Lift-out cages and brackets inside a server have to make electrical contact with its steel cover whenever that is fitted.

- The contact sits on 1 mm galvanised sheet. Each place has two slots, 4.6 x 1.4 mm, with a web 7.2 mm wide between them.
- The cover's underside comes down to 1 mm above the sheet at 20 places in each server, and to 0.5 mm at the other six. One part has to serve both.
- It must touch reliably despite uneven sheet, spring back each time the cover comes off, and add little force, as the cover is slid on by hand.
- It is fitted from above without tools and must stay on when the cover slides across it.
- Indoor air, up to about 60 °C.
- 26 per server at 3,000 servers: 78,000 a year.

Phosphor bronze both conducts and springs, and 78,000 a year suit a progressive die. The strip is 4 mm wide and only 0.05 mm thick, so that 26 of them press lightly on the cover.

It is bent into a low roof over the web. The crown stands 1.5 mm above the sheet, so the cover presses it down by 0.5 mm at most places and by 1 mm at the other six. Its slopes give the sliding cover no edge to catch.

Each end goes down through a slot and turns outward under the sheet. At rest these hooks reach 0.4 mm past the slot's outer edge, little enough to snap through from above. Pressing the crown flattens the roof and pushes the legs apart, by about 0.2 mm at the lighter setting, so the hooks grip further under the sheet just when the cover rubs on the clip. The slots leave room for that spread.

CAD program (FreeCAD, mm):

```python
"""Earthing clip. Earthing spring that stands on the web between two slots."""

import math

import FreeCAD as App
import Part
from FreeCAD import Vector

T = 1.0
CLIP_W, CLIP_SPAN, CLIP_WEB, CLIP_T, CLIP_RISE = 4, 8.4, 7.2, 0.05, 1.5
CLIP_HOOK = 1.2


def fold(width, *points, t, r):
    """A bent strip; the points follow the middle of the sheet."""
    points = [Vector(-width / 2, u, z) for u, z in points]

    # start, middle and end of each bend, on the lower and the upper side of the sheet
    lower, upper = [], []
    for before, corner, after in zip(points, points[1:], points[2:]):
        a, b = (corner - before).normalize(), (after - corner).normalize()
        angle = a.getAngle(b)
        setback = (r + t / 2) * math.tan(angle / 2)
        start, end = corner - a * setback, corner + b * setback
        na, nb = Vector(0, -a.z, a.y) * (t / 2), Vector(0, -b.z, b.y) * (t / 2)
        inward = (b - a).normalize()
        centre = corner + inward * ((r + t / 2) / math.cos(angle / 2))
        low_mid = centre - inward * (start - na).distanceToPoint(centre)
        up_mid = centre - inward * (start + na).distanceToPoint(centre)
        lower.append((start - na, low_mid, end - nb))
        upper.append((end + nb, up_mid, start + na))

    first, last = points[0], points[-1]
    up = Vector(0, 0, t / 2)
    strip = []
    at = first - up
    for start, mid, end in lower:
        strip += [Part.LineSegment(at, start), Part.Arc(start, mid, end)]
        at = end
    strip += [Part.LineSegment(at, last - up), Part.LineSegment(last - up, last + up)]
    at = last + up
    for start, mid, end in upper[::-1]:
        strip += [Part.LineSegment(at, start), Part.Arc(start, mid, end)]
        at = end
    strip += [Part.LineSegment(at, first + up), Part.LineSegment(first + up, first - up)]

    wire = Part.Wire([curve.toShape() for curve in strip])
    return Part.Face(wire).extrude(Vector(width, 0, 0))


y, under, crown = CLIP_SPAN / 2, -T - CLIP_T / 2, 0.6
knee = CLIP_RISE - (CLIP_RISE - CLIP_T) * (y - crown) / (CLIP_WEB / 2 - crown)
half = [(crown, CLIP_RISE), (y, knee), (y, under), (y + CLIP_HOOK, under)]
clip = fold(CLIP_W, *[(-u, z) for u, z in half[::-1]], *half, t=CLIP_T, r=2 * CLIP_T)

result = clip
Part.show(result)
```
